- Passes a micro servo's turning to the carrier at a robot arm's wrist, which tilts with the tool.
- Datum: pitch axis; x to the rear, y up; depth measured from the carrier frame's face toward the servo.
- Frame: two posts, 6 × 5.6 mm, end at depth 0, with M2 threads at (−4.5, 9) and (−4.5, −20).
- Another servo sits in the frame, 0.5 mm behind depth 0.
- Servo horn: nylon, two arms, 24 × 7 mm over all and 1.5 mm thick, lying along x from depth 0 to 1.5. Its round hub, 6.9 mm across, points to the servo. The arms have 1.2 mm holes at x = ±8.5.
- The servo's gear cover begins at depth 6; screw heads up to 1.6 mm high must pass it.
- Torque: 0.18 N m at stall, 0.29 N m if the tool is pushed.
- 500 a year.

The horn has to lie level with the frame's face, because another servo starts half a millimetre behind it. So it is let into this plate from the frame's side. The pocket is 24.2 × 7.2 mm and 1.5 mm deep, and its flanks take torque from the arms. The horn's hub passes out through a 7.1 mm hole.

In 3 mm PVC sheet the pocket keeps a floor of 1.5 mm. Two thread-forming screws, 1.6 × 3 mm, go through 1.7 mm holes in that floor and use the full thickness of the horn. A push on the tool loads each with 0.29 / 0.017 = 17 N if the flanks give no help.

With the plate 3 mm thick, 3 mm remain to the gear cover, enough for M2 heads.

The outline is a 28 × 11 mm slot round the pocket, leaving a 1.9 mm rim, joined to a slim body that reaches both posts. All cuts come from one side on the router.

The part in FreeCAD (millimetres):

```python
"""Carrier drive plate. z = 0 is the face toward the gear cover; z = 3 lies on the frame, at depth 0."""

import math
import FreeCAD as App
import Part
from FreeCAD import Vector

PLATE = 3
M2_CLEAR = 2.2
SLOT_PLAY, TAB_PLAY = 0.1, 0.2  # round machined faces; round sheet as sold (up to 0.17 over) and moulded parts
MICRO_L = 23
MICRO_EAR_T = 2.5
MICRO_MID = 6 - MICRO_L / 2
MICRO_HORN_L = 24
MICRO_HORN_W = 7
MICRO_HORN_T = 1.5
MICRO_HORN_R = 8.5
MICRO_HORN_HOLES = [(MICRO_HORN_R, 0), (-MICRO_HORN_R, 0)]
FORMING_CLEAR = 1.7
CARRIER_SEAT, POST_W, POST_T, FRAME_PLAY = 10, 5.6, 6, 0.2
POST_FRONT = MICRO_EAR_T - CARRIER_SEAT
POSTS = [(POST_FRONT + POST_T / 2, MICRO_MID + side * (MICRO_L / 2 + FRAME_PLAY + POST_W / 2)) for side in (-1, 1)]


def belt(*circles):
    """The outline that a belt takes round circles (x, y, radius), listed anticlockwise."""
    normals = []
    for (x0, y0, r0), (x1, y1, r1) in zip(circles, circles[1:] + circles[:1]):
        normals.append(math.atan2(y1 - y0, x1 - x0) - math.acos((r0 - r1) / math.hypot(x1 - x0, y1 - y0)))
    rim = lambda c, a: Vector(c[0] + c[2] * math.cos(a), c[1] + c[2] * math.sin(a), 0)
    edges = []
    for k, circle in enumerate(circles):
        on, off = normals[k - 1], normals[k]
        middle = on + (off - on) % math.tau / 2
        edges.append(Part.Arc(rim(circle, on), rim(circle, middle), rim(circle, off)).toShape())
        edges.append(Part.makeLine(rim(circle, off), rim(circles[(k + 1) % len(circles)], off)))
    return Part.Face(Part.Wire(edges))


def slot(length, width):
    """A slot of this overall length along x, centred on the origin."""
    x = (length - width) / 2
    return belt((-x, 0, width / 2), (x, 0, width / 2))


plate = belt((*POSTS[0], 2.8), (-2, 0, 6), (*POSTS[1], 2.8)).extrude(Vector(0, 0, PLATE))
plate = plate.fuse(slot(MICRO_HORN_L + 4, MICRO_HORN_W + 4).extrude(Vector(0, 0, PLATE))).removeSplitter()

# the horn lies flush, screwed to this pocket's floor
pocket = slot(MICRO_HORN_L + TAB_PLAY, MICRO_HORN_W + TAB_PLAY).extrude(Vector(0, 0, MICRO_HORN_T))
plate = plate.cut(pocket.translated(Vector(0, 0, PLATE - MICRO_HORN_T)))

holes = [Part.makeCylinder((MICRO_HORN_W + SLOT_PLAY) / 2, PLATE)]
holes += [Part.makeCylinder(FORMING_CLEAR / 2, PLATE, Vector(x, y, 0)) for x, y in MICRO_HORN_HOLES]
holes += [Part.makeCylinder(M2_CLEAR / 2, PLATE, Vector(x, y, 0)) for x, y in POSTS]
for hole in holes:
    plate = plate.cut(hole)

result = plate
Part.show(result)
```
